A hoist lowers a round basket into a furnace and may be 50 mm off centre. Eight of these parts, spaced evenly on the rim of a guide cylinder, must steer it in. We need 480 a year.

Radii are from the furnace's axis, heights from the rim's underside. The rim runs from radius 370 to 390 and is 30 high, with an 18 mm, 45° chamfer at its top inner edge. The retort's wall is at 410, and the parts should also keep the guide's top central in it. The basket's floor has a flat underside of radius 353 inside its chamfer. When the furnace is shut, a hood's skirt, radius 381 to 384, comes down to height 38.

Allow 1.2 kN down on one part and as much outward. It lives in ammonia at 580 °C.

A flat 10 mm plate on edge does this job: its inner edge is the ramp and its outer edge the spacer. Laser-cut 316 stands the gas, welds to the rim and needs no bending.

The ramp starts 3 mm above the foot of the rim's chamfer and rises at 43°, a little flatter than the chamfer, to radius 406 at height 49. A basket 50 mm off reaches 353 + 50 = 403. The guide has 2 mm of play to the retort's wall, so the slope may end at 406 - 2 = 404, and the basket still lands on it with 1 mm to spare. A ramp parallel to the chamfer, 3 mm above it, would end at 404; with 3 mm of play that becomes 401, and the basket's flat underside would catch the part's flat top by 2 mm. Set only 1 mm above the chamfer, a parallel ramp would reach 406 too, but would leave a strip just 0.7 mm thick over the chamfer. Ours is 1.4 mm thick or more there, and its tip is 2 mm wide. The skirt's lower corner stays 7 mm clear of the ramp, or 5.7 mm with the guide 2 mm off.

The outer edge stands at radius 408, 2 mm from the retort's wall, which centres the guide without wedging it: a wall 100 K colder than the guide takes up only 410 x 0.000018 x 100 = 0.7 mm of the play.

The plate hooks over the rim and down its outer side, where 30 mm of height can be welded. With the load at the tip, the moment there is 1.2 kN x (16 + 34) mm = 60 N m. Over 10 x 30 that makes about 40 MPa; near the tip, where the plate is 5 mm wide, it is about 120, which 316 bears: the basket lands only when the furnace is open and under 150 °C, where 316 yields at about 160.

The model, in CadQuery:

```python
"""Guide horn. x runs outward from radius 370, z up from the rim's underside."""

import cadquery as cq

RETORT_IN = 410
GUIDE_IN = 370
GUIDE_RIM_T, GUIDE_RIM_H, GUIDE_CONE = 20, 30, 18
HORN_T = 10
HORN_H = 49
HORN_PROUD = 3  # at the foot of the ramp
HORN_TOE = 5
HORN_TIP = 2  # the ramp ends this far short of the outer edge
HORN_PLAY = 2  # to the retort's wall; the ramp must reach past radius 403 even with the guide this far off

out, foot = RETORT_IN - HORN_PLAY - GUIDE_IN, GUIDE_RIM_H - GUIDE_CONE
horn = (
    cq.Workplane("XZ")
    .polyline([
        (0, foot),
        (GUIDE_CONE, GUIDE_RIM_H),
        (GUIDE_RIM_T, GUIDE_RIM_H),
        (GUIDE_RIM_T, 0),
        (GUIDE_RIM_T + HORN_TOE, 0),
        (out, GUIDE_CONE),
        (out, HORN_H),
        (out - HORN_TIP, HORN_H),
        (0, foot + HORN_PROUD),
    ])
    .close()
    .extrude(HORN_T / 2, both=True)
)

result = horn
```
